Three of these cut the grass under a robotic mower, each swinging freely on its own pivot. The pivots are 65 mm from the cutter's axis under a disc of 150 mm diameter, and the blades must sweep a 180 mm circle at 2,900 rpm. Each pivot is a screw shoulder 6.0 mm in diameter and 1.2 mm long, above a 10 mm head. On hitting a stone or a shoe the blade has to fold back with little energy, until its cutting end is under the disc. Owners replace blades themselves every few weeks, so they must be cheap and hard to fit wrongly. They work in wet, sandy grass. The first fit alone takes 90,000 a year.

Light weight comes first, because it limits what a blade can do to a foot. A strip of 35 × 18 × 0.6 mm weighs about 2.5 g. At 2,900 rpm it pulls on its pivot with 0.0025 × 304² × 0.072 = 17 N, which straightens it for cutting and hardly loads the steel.

The hole is 10.5 mm from one end. The other end then reaches 24.5 mm past the pivot and sweeps the 180 mm circle. At 6.3 mm it turns freely on the 6 mm shoulder, with 0.6 mm of play in height so that sand doesn't jam it.

Both long sides are ground to an edge at 20°. When one side is dull, the owner turns the blade over and uses the other, and it can't be fitted wrongly.

Stainless 420 resists wet grass and hardens to 52 HRC. Blanking from strip suits 90,000 a year and the low price.

The model, in CadQuery:

```python
"""Blade."""

import math
import cadquery as cq

SIDES = (1, -1)  # the blade's two long sides
BLADE_LENGTH = 35
BLADE_W = 18
BLADE_T = 0.6
BLADE_HOLE_AT = 10.5
BLADE_BEVEL = 20
SHOULDER_D = 6

run = BLADE_T / math.tan(math.radians(BLADE_BEVEL))
blade = (
    cq.Workplane("XY", origin=(BLADE_LENGTH / 2 - BLADE_HOLE_AT, 0, 0))
    .box(BLADE_LENGTH, BLADE_W, BLADE_T, centered=(True, True, False))
    .edges("|Z")
    .fillet(1)
    .cut(cq.Workplane("XY").circle(SHOULDER_D / 2 + 0.15).extrude(BLADE_T))
)
for s in SIDES:
    bevel = (
        cq.Workplane("YZ")
        .polyline([(s * BLADE_W / 2, 0), (s * BLADE_W / 2, BLADE_T), (s * (BLADE_W / 2 - run), BLADE_T)])
        .close()
        .extrude(BLADE_LENGTH, both=True)
    )
    blade = blade.cut(bevel)

result = blade
```
